A pinion slides onto a servo motor's 22 mm keyed shaft and must be drawn up against the shaft's shoulder. One M8 screw in the shaft's end, tightened to 6 kN, does this through the part wanted here. The part lies in a recess of the pinion, 28 mm across and 34.5 mm deep, whose floor stands 0.5 mm proud of the shaft's end. The screw is 20 long, and the shaft's thread is 20 deep. Everything runs in reducer grease. 150 a year.

The screw's head is only 13 mm across and would drop into the 22 mm bore, so a thick washer has to bridge it. Because the pinion's floor stands 0.5 mm proud, the washer presses on the pinion and not on the shaft.

It is 27 mm across, 0.5 mm clear of the recess all round, with a 9 mm hole. At 4 mm thick, bending across its middle is about 6,000 x 6.75 / π / 48 = 270 MPa, which C45 carries. At half that thickness it would dish. The screw still has 15.5 mm of thread in the shaft.

It is turned and parted off from bar, then blackened.

CAD program (build123d, mm):

```python
"""End washer."""

import math
from collections import namedtuple
from types import SimpleNamespace
from build123d import *

class Sizes(SimpleNamespace):
    """The catalogue sizes of a bought unit."""

    __hash__ = object.__hash__


PITCH = {3: 0.5, 4: 0.7, 5: 0.8, 6: 1, 8: 1.25, 10: 1.5, 12: 1.75, 16: 2}
TAP_DRILL = {3: 2.5, 4: 3.3, 5: 4.2, 6: 5, 8: 6.8, 10: 8.5, 12: 10.2, 16: 14}
CLEAR = {3: 3.4, 4: 4.5, 5: 5.5, 6: 6.6, 8: 9, 10: 11, 12: 13.5, 16: 17.5}
BIG_MOTOR = Sizes(name="AC servo motor 130 frame, 400 V 2 kW, 9.55 N m at 2000 rpm, 3000 rpm at most, 24 V brake, absolute encoder", grams=8400, frame=130, flange=12, pcd=145, m=8, pilot=110, pilot_l=5, stator=88, brake=143, cap=76, length=180,
                  shaft=22, shaft_l=55, key=(6, 2.5), end_m=8, seal=115, power=((132, 0, 72), (0, 0, -1)), signal=((105, 0, 163), (1, 0, 0)))
PINION_SINK_D = 28
END_WASHER_T = 4
WAYS = {"+X": (1, 0, 0), "-X": (-1, 0, 0), "+Y": (0, 1, 0), "-Y": (0, -1, 0), "+Z": (0, 0, 1), "-Z": (0, 0, -1)}
ON_AXIS = ((0, 0),)
CUT = Mode.SUBTRACT
Seat = namedtuple("Seat", "spots d rise lead", defaults=(0,))  # a round recess, face or bore with its floor on the plane
Flat = namedtuple("Flat", "spots long wide rise corner", defaults=(0,))  # a rectangular one
Slot = namedtuple("Slot", "spots long wide depth lead")  # a round-ended slot below the plane, along its x
BLIND = ("blind", "tap", "ream", "ream all")


def on(way, level, points=ON_AXIS):
    """Planes at that level which look along way. Points are (y, z), (x, z) or (x, y)."""
    k = "XYZ".index(way[1])
    return [Plane((*p[:k], level, *p[k:]), x_dir=(1, 0, 0) if k else (0, 1, 0), z_dir=WAYS[way]) for p in points]


def across(axis, level):
    return {"X": Plane.YZ.offset(level), "Y": Plane.XZ.offset(-level), "Z": Plane.XY.offset(level)}[axis]


def outline(points):
    """A closed sketch through corners (u, v), or (u, v, radius)."""
    if sum(a[0] * b[1] - a[1] * b[0] for a, b in zip(points, [*points[1:], points[0]])) < 0:
        points = points[::-1]
    with BuildSketch() as shape:
        Polygon(*[p[:2] for p in points], align=None)
        for u, v, radius in (p for p in points if len(p) > 2 and p[2]):
            fillet(shape.vertices().sort_by_distance((u, v, 0))[0], radius)
    return shape.sketch


def tiles(long, wide, corner=0, points=ON_AXIS):
    with BuildSketch() as shape:
        with Locations(*points):
            RectangleRounded(long, wide, corner) if corner else Rectangle(long, wide)
    return shape.sketch


def slots(long, wide, points=ON_AXIS, angle=0):
    with BuildSketch() as shape:
        with Locations(*points):
            SlotOverall(long, wide, rotation=angle)
    return shape.sketch


def prism(axis, sketch, start, end, mode=Mode.ADD, taper=0):
    """Extrudes the sketch along an axis, or along the normal of a plane."""
    plane, way = (across(axis, start), Vector(WAYS["+" + axis])) if isinstance(axis, str) else (axis.offset(start), axis.z_dir)
    extrude(plane * sketch, amount=abs(end - start), dir=way * math.copysign(1, end - start), taper=taper, mode=mode)


def spun(profile):
    """A solid of revolution about z; the profile is (radius, height), or (radius, height, fillet)."""
    with BuildPart() as solid:
        revolve(Plane.XZ * outline(profile), Axis.Z)
    return solid.part


def turned(axis, profile, points=ON_AXIS, mode=Mode.ADD):
    add([spot * spun(profile) for spot in on("+" + axis, 0, points)], mode=mode)


def pitch_of(holes):
    return holes.fine or PITCH[holes.d]


def drill_depth(holes):
    """A blind thread is drilled three pitches deeper, a reamed hole 2 mm."""
    return holes.depth + (3 * pitch_of(holes) if holes.kind == "tap" else 2 if holes.kind == "ream" else 0)


def drill_size(holes):
    if holes.kind.startswith("tap"):
        return holes.d - holes.fine if holes.fine else TAP_DRILL[holes.d]
    return round(holes.d, 1) - 0.25 if holes.kind.startswith("ream") else holes.d


def cutter(feature):
    """The room that a machined feature takes."""
    if isinstance(feature, Flat):
        with BuildPart() as room:
            prism("Z", tiles(feature.long, feature.wide, feature.corner), 0, feature.rise)
        return room.part
    if isinstance(feature, Slot):
        with BuildPart() as room:
            prism("Z", slots(feature.long, feature.wide), 0, -feature.depth)
            prism("Z", slots(feature.long + 2 * feature.lead, feature.wide + 2 * feature.lead), 0, -feature.lead, taper=45)
        return room.part
    r = feature.d / 2
    if isinstance(feature, Seat):
        mouth = [(r, feature.rise - feature.lead), (r + feature.lead, feature.rise)] if feature.lead else [(r, feature.rise)]
        return spun([(0, 0), (r, 0), *mouth, (0, feature.rise)])
    mouth = [(r, 0), (feature.sink[0] / 2, 0), (feature.sink[0] / 2, feature.sink[1]), (0, feature.sink[1])] if feature.sink else dict.fromkeys([(r, -feature.lead), (r + feature.lead, 0), (0, 0)])
    if feature.kind in BLIND:
        core, deep = drill_size(feature) / 2, drill_depth(feature)
        bottom = dict.fromkeys([(core, -deep), (core, -feature.depth), (r, -feature.depth)])
        return spun([(0, -deep - 0.6 * core), *bottom, *mouth])
    return spun([(0, -feature.depth), (r, -feature.depth), *mouth])


def machine(features):
    """Cuts a table of machined features, one after the other."""
    for feature in features.values():
        room = cutter(feature)
        add([spot * room for spot in feature.spots], mode=CUT)


def sleeve_profile(bore, outside, length):
    return [(bore / 2, 0), (outside / 2, 0), (outside / 2, length), (bore / 2, length)]


END_WASHER = sleeve_profile(CLEAR[BIG_MOTOR.end_m], PINION_SINK_D - 1, END_WASHER_T)
profile = END_WASHER
features = None

with BuildPart() as piece:
    turned("Z", profile)
    machine(features or {})

result = piece.part
```
